A catch on the rear corner of a sunroof pane receives a sliding finger and pulls the pane down level with the roof. Take the front fixing screw as datum: two M5 screws come through the pane's edge member from inside, 14 mm apart fore and aft. The finger is centred 2.5 mm above them and is 3.9 mm thick, narrowing to 1.2 mm over its last 4 mm. Locked, its tip is 14 mm ahead of the datum; withdrawn, 32 mm ahead, and the catch must then be free of it. In wind the pane can arrive 6.5 mm high, and from its own weight 5 mm low. Once locked, suction lifts the catch against the finger with 170 N. The surround limits height to 10 mm above the finger's centre. Annual quantity is 60,000, exposed to damp.

A plate with a slot open to the front does this, blanked from 4 mm S355, tapped M5 and zinc plated. Being flat, it fits either side of the car.

The slot is 4 mm high for the 3.9 mm finger and 20 mm deep. Its mouth is 30 mm ahead of the datum, 2 mm clear of the withdrawn tip. Over the first 8 mm the jaws flare, 6 mm below and 4 mm above. The tip is 0.6 mm either side of its centre, so the lower jaw catches it with the pane 2 + 6 − 0.6 = 7.4 mm high, and the upper with the pane 5.4 mm low.

Suction loads the lower jaw. Behind the flare it is 8 mm deep, and the finger bears at most 12 mm from the slot's end: 170 × 12/(4 × 8²/6) = 48 MPa. The slot's inner corners are rounded to 1.8 mm.

The part in OpenSCAD (millimetres):

```openscad
// Hook. The front fixing screw, the brief's datum, is at y = 1029, z = 21.5; y runs rearward, z up, and x = 0 is the middle of the plate's thickness.

$fn = 96;

ANGLE_Y = [4, 1051];
EAR_Z = 21.5;
EAR_BOTTOM = 14;
HOOK_SCREWS = [1029, 1043];
CARRIER_TOP = 32;
LOCK_Z = 24;
HOOK_T = 4;
HOOK_Y = [999, ANGLE_Y[1]];
HOOK_Z = [EAR_BOTTOM, CARRIER_TOP];
HOOK_SLOT = [20, 4];
HOOK_FLARE = [8, 4, 6];  // the lower jaw flares more, as wind lifts the closing pane

// Corners are [y, z, radius].
function jaw(s, spread) = [
    for (c = [[0, spread, 1], [HOOK_FLARE[0], 0, 4], [HOOK_SLOT[0], 0, 1.8]])
        [HOOK_Y[0] + c[0], LOCK_Z + s * (HOOK_SLOT[1] / 2 + c[1]), c[2]]
];

function reversed(list) = [for (i = [len(list) - 1:-1:0]) list[i]];

function hook_corners() = concat(
    [
        [HOOK_Y[0], HOOK_Z[0], 1],
        [HOOK_Y[1], HOOK_Z[0], 3],
        [HOOK_Y[1], HOOK_Z[1], 3],
        [HOOK_Y[0], HOOK_Z[1], 1]
    ],
    jaw(1, HOOK_FLARE[1]),
    reversed(jaw(-1, HOOK_FLARE[2]))
);

function xy(c) = [c[0], c[1]];
function unit(v) = v / norm(v);

// Arc of radius r, tangent to both sides of the corner p between a and b.
function fillet(a, p, b, r) =
    let (
        u = unit(a - p),
        v = unit(b - p),
        half = acos(u * v) / 2,
        centre = p + unit(u + v) * r / sin(half),
        start = p + u * r / tan(half) - centre,
        from = atan2(start[1], start[0]),
        sweep = sign(cross(-u, v)) * (180 - 2 * half),
        steps = ceil($fn * abs(sweep) / 360)
    )
    [for (i = [0:steps]) centre + r * [cos(from + sweep * i / steps), sin(from + sweep * i / steps)]];

module rounded_polygon(corners) {
    n = len(corners);
    polygon([
        for (i = [0:n - 1])
            each fillet(
                xy(corners[(i + n - 1) % n]),
                xy(corners[i]),
                xy(corners[(i + 1) % n]),
                corners[i][2]
            )
    ]);
}

module hook() {
    rotate([90, 0, 90])
        linear_extrude(height = HOOK_T, center = true)
            difference() {
                rounded_polygon(hook_corners());
                for (y = HOOK_SCREWS)
                    translate([y, EAR_Z])
                        circle(d = 5);  // M5
            }
}

hook();
```
